Three cables, laced into a band 8.7 mm high, wind like a clock spring round a robot's wrist joint as it turns ±120°. This guide is the fixed outer wall of that spring and holds the band's end. Heights z are from the wrist centre along the joint axis; x points to the tool. The turning drum inside is 27 mm in diameter. The fork offers two M4 threads at x = -40, y = ±26.5, on its face at z = 48. A fixed ring, 68 mm across, ends at z = 52.5, with six screw heads up to z = 55.5, on a 61 mm circle, every 60° from 30°. The band lies between z = 58.8 and 67.5 and arrives between 195° and 235°. An outer cover leaves a radius of 37.8 mm at z = 67.8 and 33.5 mm at z = 73.3, and has two bosses, 39 mm from the axis at ±72°, which widen from 8.6 mm at the fork to 9.4 mm at z = 70. 200 a year, indoors.

The load is only the springiness of three cables, but the shape has walls, posts, slots and cut-outs. Printing it in PA12 powder needs no tool at 200 a year, and tumbling smooths it for the cables.

The wall is 2 mm thick and 68 mm inside, which gives the band 20.5 mm between drum and wall to wind in. It reaches z = 70, above the band. A gap from 195° to 235° lets the cables in, and two slots at 240° take a tie that anchors them.

The floor is 1.5 mm thick and starts at z = 56, 0.5 mm above the screw heads. A 32 mm hole clears the drum. Two 9 mm posts stand on the fork for the M4 screws, and three small feet rest on the ring, so the far side doesn't sag.

The top edge is chamfered 0.7 mm, because the cover leans in there. At each of its bosses the floor is cut away, and the wall ends as it does at the mouth, in round ends of 1 mm radius, 8 mm apart. If the wall ran on and were only cut away round the boss, the cut would break through it and leave a 4.3 mm gap between two knife edges of 26°, on which the cables would rub when the band unwinds against the wall.

The part in CadQuery (millimetres):

```python
"""Loop guide."""

import math
import cadquery as cq


def polar(r, angle):
    return r * math.cos(math.radians(angle)), r * math.sin(math.radians(angle))


CLEARANCE = 4.5  # ISO 273, medium
CUP_DEPTH = 18.5
FORK_HALF = 48
SIDE_SCREW_R = 39
SIDE_BOSS = 8.6
SIDE_SPOTS = [polar(SIDE_SCREW_R, angle) for angle in (72, -72)]
J5_BOSS = 34
J5_SPLINE = J5_BOSS + CUP_DEPTH
SEAT_PCD = 61
EAR_Y = 26.5
GUIDE_SPOTS = [(-40, -EAR_Y), (-40, EAR_Y)]
POWER_D = 3.5
ENCODER_D = 3
EARTH_D = 2.2
GUIDE_D, GUIDE_FLOOR, GUIDE_TOP, GUIDE_HOLE, GUIDE_POST, GUIDE_WALL = 68, (56, 57.5), 70, 32, 9, 2
GUIDE_MOUTH, GUIDE_FEET, GUIDE_TIE = (195, 235), (-60, 0, 60), 240  # angles
GUIDE_GAPS = (281.4, 294.6), (425.4, 438.6)  # angles, onward from the mouth: the wall's ends stand 8 mm apart at each of the cover's bosses
BAND = (EARTH_D, ENCODER_D, POWER_D)
BAND_LOW = 58.8
TIE_STRAP = (2.5, 1)


def level(z):
    return cq.Workplane("XY", origin=(0, 0, z))


def loop_wall(d, mouth, high, seat, gaps=()):
    """A round wall about the circle d, open between the angles of mouth and of each gap, with two slots for the tie at seat."""
    (wide, thick), end = TIE_STRAP, math.degrees(GUIDE_WALL / d)
    angles = [mouth[1], *[angle for gap in gaps for angle in gap], mouth[0] + 360]
    inner, outer = (d - GUIDE_WALL) / 2, (d + GUIDE_WALL) / 2
    wall = level(GUIDE_FLOOR[0])
    for first, last in zip(angles[::2], angles[1::2]):
        first, last = first + end, last - end
        middle = (first + last) / 2
        wall = (
            wall.moveTo(*polar(outer, first))
            .threePointArc(polar(outer, middle), polar(outer, last))
            .tangentArcPoint(polar(inner, last), relative=False)
            .threePointArc(polar(inner, middle), polar(inner, first))
            .tangentArcPoint(polar(outer, first), relative=False)
            .close()
        )
    wall = wall.extrude(high - GUIDE_FLOOR[0])
    for z in (BAND_LOW - thick / 2, BAND_LOW + sum(BAND) + thick / 2):
        slot = cq.Workplane("XY").box(2 * GUIDE_WALL, wide + 0.4, thick + 0.4).translate((d / 2, 0, z))
        wall = wall.cut(slot.rotate((0, 0, 0), (0, 0, 1), seat))
    return wall


wall = loop_wall(GUIDE_D + GUIDE_WALL, GUIDE_MOUTH, GUIDE_TOP, GUIDE_TIE, GUIDE_GAPS)
wall = wall.faces(">Z").edges().chamfer(0.7)

floor = GUIDE_FLOOR[1] - GUIDE_FLOOR[0]
ears = (
    level(GUIDE_FLOOR[0])
    .center(GUIDE_SPOTS[0][0] / 2, 0)
    .box(GUIDE_POST - GUIDE_SPOTS[0][0] + 1, 2 * EAR_Y + GUIDE_POST + 1, floor, centered=(True, True, False))
    .edges("|Z")
    .fillet((GUIDE_POST + 1) / 2)
)
posts = level(FORK_HALF).pushPoints(GUIDE_SPOTS).circle(GUIDE_POST / 2).extrude(GUIDE_FLOOR[1] - FORK_HALF)
# they stand on the fixed ring
feet = (
    level(J5_SPLINE)
    .pushPoints([polar(SEAT_PCD / 2, angle) for angle in GUIDE_FEET])
    .circle(GUIDE_WALL)
    .extrude(GUIDE_FLOOR[0] - J5_SPLINE)
)
# room for the cover's bosses
room = level(FORK_HALF).pushPoints(SIDE_SPOTS).circle(SIDE_BOSS / 2 + 1.2).extrude(GUIDE_TOP)
holes = level(FORK_HALF).pushPoints(GUIDE_SPOTS).circle(CLEARANCE / 2).extrude(GUIDE_FLOOR[1] - FORK_HALF)

guide = (
    level(GUIDE_FLOOR[0])
    .circle((GUIDE_D + GUIDE_WALL) / 2)  # ends under the middle of the wall, so that its rim isn't tangent to the wall's round ends
    .extrude(floor)
    .union(ears)
    .cut(level(GUIDE_FLOOR[0]).circle(GUIDE_HOLE / 2).extrude(floor))
    .union(wall)
    .union(posts)
    .union(feet)
    .cut(room)
    .cut(holes)
)

result = guide
```
